- Joins a line conductor to the swinging blade of an outdoor 12 kV isolating switch. It carries 630 A with at most 65 K rise, and 20 kA for 2 s. One design serves both ends.
- Datum: the insulator's axis, at the part's underside; conductor side positive.
- Seat: a 76 mm steel flange, at one end under a steel strip, with M8 screws at ±28.6 mm. At the other a bracket lies on top, reaching ±38 mm, aligned with the blade contact.
- Blade: two silvered copper bars, 31.6 mm apart, swing down astride a contact centred at −52 mm. Their flat faces lie 13 to 35 mm up. They may arrive 9 mm off line.
- Terminal: 14.3 mm holes at 67.8 and 112.2 mm, for a lug or aluminium clamp. The conductor leaves at 128.5 mm, 21 mm up, pulling 500 N outward and 250 N sideways.
- Polluted air; 6,000 a year.

Current sets the section. Copper bar of 32 × 6 mm runs at 630 / 192 = 3.3 A/mm², and at 630 / (23.8 × 6) = 4.4 beside the screws, where the steel flange takes heat. Fault heating is to be tested.

- **Form:** an L, punched and bent from drawn bar, whose own edges are the contacts and need no machining.
- **Grip:** at 32 mm wide, the tongue springs each blade bar out by 0.2 mm. Its edges are straight from 12 to 35 mm up, which covers the bars' flats at both ends.
- **Lead-in:** the tip narrows to 13 mm before rounding, so it catches a blade (31.6 − 13) / 2 = 9.3 mm off line. R10 shoulders then spread the bars gradually.
- **Bend:** a 6 mm inner radius, one thickness, spares the copper from cracking and ends 5 mm short of the bracket.
- **Screw holes:** 8.2 mm, drilled after bending so that the bend's error cannot shift the tongue.
- **Conductor pull:** outward, 18 mm above mid-plate, 500 × 18 / 192 mm³ = 47 MPa; sideways, 250 × 100 / 1,007 mm³ = 25 MPa at the screw hole. Drawn copper bears both.
- **Plating:** silver on the tongue; tin on the pad, against corrosion under aluminium.

CAD program (FreeCAD, mm):

```python
"""Contact plate. The pad points to +x."""

import math

import FreeCAD as App
import Part
from FreeCAD import Vector

M8_FIT = 8.2
BOLT_CIRCLE = 57.2
PLATE_W, PLATE_T, PLATE_R = 32, 6, 6  # 3.3 A/mm2; 4.4 beside the screws, where the flange takes the heat
TONGUE_X, TONGUE_H, TONGUE_TAPER, TONGUE_TIP, TONGUE_R, SHOULDER_R = 55, 53, 15, 13, 3, 10
PAD_END, PAD_X, PAD_PITCH, PAD_HOLE = 131, 90, 44.45, 14.3  # NEMA two-hole pad


def rounded(corners, across):
    """An upright face through corners (x, y) or (x, y, radius), the first one sharp, with x along across and y up."""
    points = [across * x + Vector(0, 0, y) for x, y, *radius in corners]
    edges = []
    last = points[0]
    for i in range(1, len(points)):
        point, radius = points[i], corners[i][2:]
        if not radius:
            edges.append(Part.LineSegment(last, point).toShape())
            last = point
            continue
        r = radius[0]
        back = (points[i - 1] - point).normalize()
        ahead = (points[(i + 1) % len(points)] - point).normalize()
        half_angle = back.getAngle(ahead) / 2
        setback = r / math.tan(half_angle)
        start, end = point + back * setback, point + ahead * setback
        middle = point + (back + ahead).normalize() * (r / math.sin(half_angle) - r)
        edges.append(Part.LineSegment(last, start).toShape())
        edges.append(Part.Arc(start, middle, end).toShape())
        last = end
    edges.append(Part.LineSegment(last, points[0]).toShape())
    return Part.Face(Part.Wire(edges))


def mirrored(half):
    """The corners of one half, and their mirror images."""
    return half + [(-x, *rest) for x, *rest in reversed(half)]


face = PLATE_T - TONGUE_X
side = rounded([(PAD_END, 0), (PAD_END, PLATE_T), (face, PLATE_T, PLATE_R), (face, TONGUE_H), (-TONGUE_X, TONGUE_H), (-TONGUE_X, 0, PLATE_R + PLATE_T)], Vector(1, 0, 0))
plate = side.translated(Vector(0, -PLATE_W / 2, 0)).extrude(Vector(0, PLATE_W, 0))

# the taper leads the bars in
front = rounded(mirrored([(PLATE_W / 2, 0), (PLATE_W / 2, TONGUE_H - TONGUE_TAPER, SHOULDER_R), (TONGUE_TIP / 2, TONGUE_H, TONGUE_R)]), Vector(0, 1, 0))
plate = plate.common(front.translated(Vector(-PAD_END, 0, 0)).extrude(Vector(2 * PAD_END, 0, 0)))

holes = []
for s in (-1, 1):
    holes.append(Part.makeCylinder(M8_FIT / 2, PLATE_T, Vector(s * BOLT_CIRCLE / 2, 0, 0)))
    holes.append(Part.makeCylinder(PAD_HOLE / 2, PLATE_T, Vector(PAD_X + s * PAD_PITCH / 2, 0, 0)))

result = plate.cut(holes).removeSplitter()
Part.show(result)
```
